Design the base plate of a radio-controlled slope mower, 20 a year, which carries a 6.4 kg battery, the electrics, a light hull and the blade motor, and guards a blade sweeping a 354 mm circle with its edge 44 mm below the plate's top. A baffle ring of 374 mm bore, welded underneath round the blade, reaches 48 mm below the plate's top. From the centre line and the midpoint between the axles (x to the left, y rearward), the blade axis is at y = 67, with M6 motor screws on a 74 mm square, which thread into a 6 mm doubler welded on top, and cooling air leaving inside an 88 mm circle; M6 studs stand at (±74, 25), (±74, 109), (±112, 235), (130, -197) and (130, -93), and 3 mm hull tabs at x = ±160.7, y = -202 and 241. The hull covers x = ±165 from y = -284 to 320, lift arms pass 224 mm from the centre line, axle side plates stand 200 mm out and reach in to about 285 mm fore and aft, and rain must not collect on top.

The plate must be stiff, cheap at 20 a year and weldable to everything that stands on it, so it is 2 mm mild steel, laser-cut and folded.

- **Outline:** eight-sided, 440 mm wide and 623 mm long. It clears the arms by 4 mm a side and tapers at both ends to pass between the axle side plates, yet still carries the hull's foot.
- **Skirt:** folded down all round. At 48 mm deep it reaches 4 mm below the blade's edge and stiffens the thin plate. It falls to 19 mm at the rear, 25 mm above the blade's edge, so there the baffle ring alone guards the blade.
- **Blade motor:** an 88 mm hole passes the cooling air, and four 8 mm holes clear the M6 screws.
- **Location:** slots of 3.3 × 16.3 mm place the four hull tabs for welding, and eight 6.3 mm holes take the weld screws, so these need no measuring.
- **Water:** four 8 mm drain holes lie near the corners, inside the hull's outline.

The model, in FreeCAD:

```python
"""Deck. Built as it lies on the brake, top face down, so x runs to the mower's right."""

import math
import FreeCAD as App
import Part
from FreeCAD import Vector

HULL_HALF = 165
HULL_T = 1.5
SIDE_OUT = HULL_HALF - 1  # the skin stands 1 proud of the sides
SIDE_IN = SIDE_OUT - HULL_T
FRONT_SCREW, SMALL_SCREW, REAR_SCREW = (-190, 159), (-215, 151), (241, 163)
DECK_T = 2
SKIRT = 48
SKIRT_REAR = 19
DECK_SIDE = [(174, -293), (220, -38), (220, 165), (170, 330)]
DECK_DRAINS, DECK_DRAIN = [(x, y) for x in (-140, 140) for y in (-268, 303)], 8  # under the hull and outside the baffle
BLADE_Y = 67
MOTOR_BOLTS = 74
AIR_OUT = 44
TAB_OUT, TAB_T, TENON = SIDE_IN - 0.3, 3, 16  # each tab stands in a slot of the deck
FRONT_TAB_TOP = [(FRONT_SCREW[0] + 12, FRONT_SCREW[1] + 16), (SMALL_SCREW[0] - 11, SMALL_SCREW[1] + 10)]
REAR_TAB_TOP = [(REAR_SCREW[0] + k * 13, REAR_SCREW[1] + 15) for k in (1, -1)]
STRAP_Y = 235
STRAP_STUD = 112
BRIDGE_STUDS = (74, 42)
RESISTOR_AT = (130, -145)
RESISTOR_HOLES = 104
STUDS = ([(x * BRIDGE_STUDS[0], BLADE_Y + y * BRIDGE_STUDS[1]) for x in (-1, 1) for y in (-1, 1)] + [(x * STRAP_STUD, STRAP_Y) for x in (-1, 1)]
         + [(RESISTOR_AT[0], RESISTOR_AT[1] + y * RESISTOR_HOLES / 2) for y in (-1, 1)])
Z = Vector(0, 0, 1)


def beside(line, t):
    """The line that runs t to the left of an open line."""
    points = [Vector(x, y, 0) for x, y in line]
    normals = [Z.cross(b - a).normalize() for a, b in zip(points, points[1:])]
    return [p + (m + n) * (t / (1 + m.dot(n))) for p, m, n in zip(points, normals[:1] + normals, normals + normals[-1:])]


def pan(corners, heights, t, r):
    """A plate on z = 0 with a flange folded up at each edge; corners anticlockwise, with the flanges' height at each."""
    inner = beside(corners[-1:] + corners + corners[:1], r + t)[1:-1]
    ways = [(b - a).normalize() for a, b in zip(inner, inner[1:] + inner[:1])]
    reach = [(r + t / 2) * math.tan(a.getAngle(b) / 2) - t / 2 for a, b in zip(ways[-1:] + ways, ways)]
    plate = Part.Face(Part.makePolygon(inner + inner[:1])).extrude(Z * t)
    folds = []
    for k, way in enumerate(ways):
        after = (k + 1) % len(inner)
        length, out = (inner[after] - inner[k]).Length, way.cross(Z)

        start = inner[k] + way * 0.5
        center = start + Z * (r + t)
        middle = (out - Z).normalize()
        bend = Part.Wire([
            Part.LineSegment(start, start + Z * t).toShape(),
            Part.Arc(start + Z * t, center + middle * r, center + out * r).toShape(),
            Part.LineSegment(center + out * r, center + out * (r + t)).toShape(),
            Part.Arc(center + out * (r + t), center + middle * (r + t), start).toShape(),
        ])
        folds.append(Part.Face(bend).extrude(way * (length - 1)))

        a, b = (-0.5 if reach[k] < 0.5 else reach[k] - 0.3), (-0.5 if reach[after] < 0.5 else reach[after] - 0.3)
        foot = [(0.5, r + t), (length - 0.5, r + t)]
        right = [(length - 0.5, r + 2 * t), (length + b, r + 2 * t)] * (b > 0) + [(length + b, heights[after])]
        left = [(-a, heights[k])] + [(-a, r + 2 * t), (0.5, r + 2 * t)] * (a > 0)
        points = [inner[k] + out * r + way * x + Z * y for x, y in foot + right + left]
        folds.append(Part.Face(Part.makePolygon(points + points[:1])).extrude(out * t))
    return plate.multiFuse(folds).removeSplitter()


def hole(x, y, radius):
    return Part.makeCylinder(radius, DECK_T + 2, Vector(x, y, -1))


corners = DECK_SIDE + [(-x, y) for x, y in DECK_SIDE[::-1]]
deck = pan(corners, [SKIRT] * 3 + [SKIRT_REAR] * 2 + [SKIRT] * 3, DECK_T, DECK_T)

cuts = [hole(0, BLADE_Y, AIR_OUT)]
cuts += [hole(x * MOTOR_BOLTS / 2, BLADE_Y + y * MOTOR_BOLTS / 2, 4) for x in (-1, 1) for y in (-1, 1)]
cuts += [hole(-x, y, 3.15) for x, y in STUDS]  # weld screws
cuts += [hole(x, y, DECK_DRAIN / 2) for x, y in DECK_DRAINS]
slot_x, slot_y = TAB_T + 0.3, TENON + 0.3
for side in (-1, 1):
    for a, b in (FRONT_TAB_TOP, REAR_TAB_TOP):
        x, y = side * (TAB_OUT - TAB_T / 2), (a[0] + b[0]) / 2
        cuts.append(Part.makeBox(slot_x, slot_y, 10, Vector(x - slot_x / 2, y - slot_y / 2, -5)))

result = deck.cut(cuts)
Part.show(result)
```
